Two wheels of our wall printer aren't driven. Each turns on a fixed steel pin, and I need the hub between pin and tyre.

Measure from the pin's outer end, inward. The pin is 15 mm in diameter up to a 19 mm shoulder at 22.5. Two 6902 bearings (15 × 28 × 7) sit on it, from 3.5 to 10.5 and from 15.5 to 22.5, with a 5 mm spacer between their inner rings. A second spacer carries a fixed 30 mm cap, whose face is 1.5 mm outside the pin's end; the hub mustn't rub on it.

The bonded tyre has a 98 mm bore, reaches from 2 mm outside to 36 mm inside, and mustn't creep outward. A fixed plate stands at 40.

Load is up to 350 N at the tyre's middle, 17 mm in. Dusty indoor floors, 400 hubs a year.

The load line, 17 mm in, falls between the bearings' middles at 7 and 19 mm. The inner one takes 350 × 10 / 12 = 292 N and the outer one 58 N, and neither is levered.

I turn the hub from a 6061-T6 slug. Both seats are 27.98 mm, a light press on the 28 mm rings. The second seat is bored in jaws that grip the finished rim, which keeps it true to the first.

A 24 mm bore leaves a shoulder between the seats. Only the outer bearing stands on it. The inner seat is 0.5 mm deeper than its bearing, so that bearing stops on the spacer and the two aren't forced against each other.

The centre is 23.5 mm thick to hold both bearings, and its face stays 0.5 mm behind the fixed cap. Five milled windows lighten it. The rim is 3 mm thick, with a 1.5 mm lip outside the tyre.

The part in build123d (millimetres):

```python
"""Free hub. z is 0 at the pin's outer end and points outward, so the brief's inward depths are negative here."""

from functools import cache
from build123d import *

CUT = Mode.SUBTRACT
BEARINGS = {"6002": (15, 20.4, 32, 9), "6902": (15, 19.2, 28, 7), "608": (8, 12.5, 22, 7), "625": (5, 8.5, 16, 5)}  # bore, inner ring, outside, width
LEAD_IN = 0.4
PRESS = {"6002": 0.02, "6902": 0.02, "608": 0.01, "625": 0}
SEATS = {code: (round(outside - PRESS[code], 2), width) for code, (_, _, outside, width) in BEARINGS.items()}
HUB_D = 98
HUB_LIP_D = 101
HUB_ROOM_D = 92
HUB_OUT = 4
HUB_LIP = 2
HUB_FACE = 1
HUB_IN = -36
SPOKES, SPOKE_GAP_R, SPOKE_GAP_W, SPOKE_GAP_CORNER = 5, (22, 44), (15, 33), 8
COLLAR_SPACER_L = 5
FREE_PLAY, HUB_SHOULDER = 0.5, 24  # the gap behind the fixed cap, and the inner seat's spare depth; the bore between the seats
FREE_RINGS = [HUB_FACE + FREE_PLAY - k * (COLLAR_SPACER_L + BEARINGS["6902"][3]) for k in (1, 2)]


def sunk(places, depth):
    return [place * Pos(0, 0, -depth) for place in places]


def turned(places, depth=0):
    """The same axes, met from the far side of a wall of that depth."""
    return [place * Pos(0, 0, -depth) * Rot(180, 0, 0) for place in places]


def rod(d, z0, z1, places=(Pos(),), mode=Mode.ADD):
    with Locations(*sunk(places, -(z0 + z1) / 2)):
        Cylinder(d / 2, abs(z1 - z0), mode=mode)


def drill(places, d, depth):
    rod(d, -depth, 0, places, CUT)


def seat(places, d, depth):
    """A bore for a bearing or a pilot, with its lead-in."""
    drill(places, d, depth)
    with Locations(*places):
        Cone(d / 2, d / 2 + LEAD_IN, LEAD_IN, align=(Align.CENTER, Align.CENTER, Align.MAX), mode=CUT)


def spin(points):
    """A turned body about z, from (radius, z) points."""
    with BuildSketch(Plane.XZ) as half:
        Polygon(*points, align=None)
    revolve(half.sketch, Axis.Z)


def spoked_hub(web):
    """The rim with its lip, and five spokes that reach back to web."""
    (r0, r1), (w0, w1) = SPOKE_GAP_R, SPOKE_GAP_W
    spin([(0, HUB_FACE), (HUB_ROOM_D / 2, HUB_FACE), (HUB_ROOM_D / 2, HUB_OUT), (HUB_LIP_D / 2 - LEAD_IN, HUB_OUT), (HUB_LIP_D / 2, HUB_OUT - LEAD_IN),
          (HUB_LIP_D / 2, HUB_LIP), (HUB_D / 2, HUB_LIP), (HUB_D / 2, HUB_IN + 1), (HUB_D / 2 - 1, HUB_IN), (HUB_ROOM_D / 2, HUB_IN), (HUB_ROOM_D / 2, web), (0, web)])
    with BuildSketch(Plane.XY.offset(web)) as gaps:
        with PolarLocations(0, SPOKES):
            Polygon((r0, -w0 / 2), (r1, -w1 / 2), (r1, w1 / 2), (r0, w0 / 2), align=None)
        fillet(gaps.vertices(), SPOKE_GAP_CORNER)
    extrude(gaps.sketch, HUB_FACE - web, mode=CUT)


@cache
def make_free_hub():
    """The outer bearing stands on the shoulder; the inner one is pressed in until it meets the spacer."""
    (d, width), face = SEATS["6902"], [Pos(0, 0, HUB_FACE)]
    with BuildPart() as hub:
        spoked_hub(FREE_RINGS[1])
        drill(face, HUB_SHOULDER, HUB_FACE - FREE_RINGS[1])
        seat(face, d, HUB_FACE - FREE_RINGS[0])  # bearings 6902
        seat(turned([Pos()], -FREE_RINGS[1]), d, width + FREE_PLAY)
    return hub.part


result = make_free_hub()
```
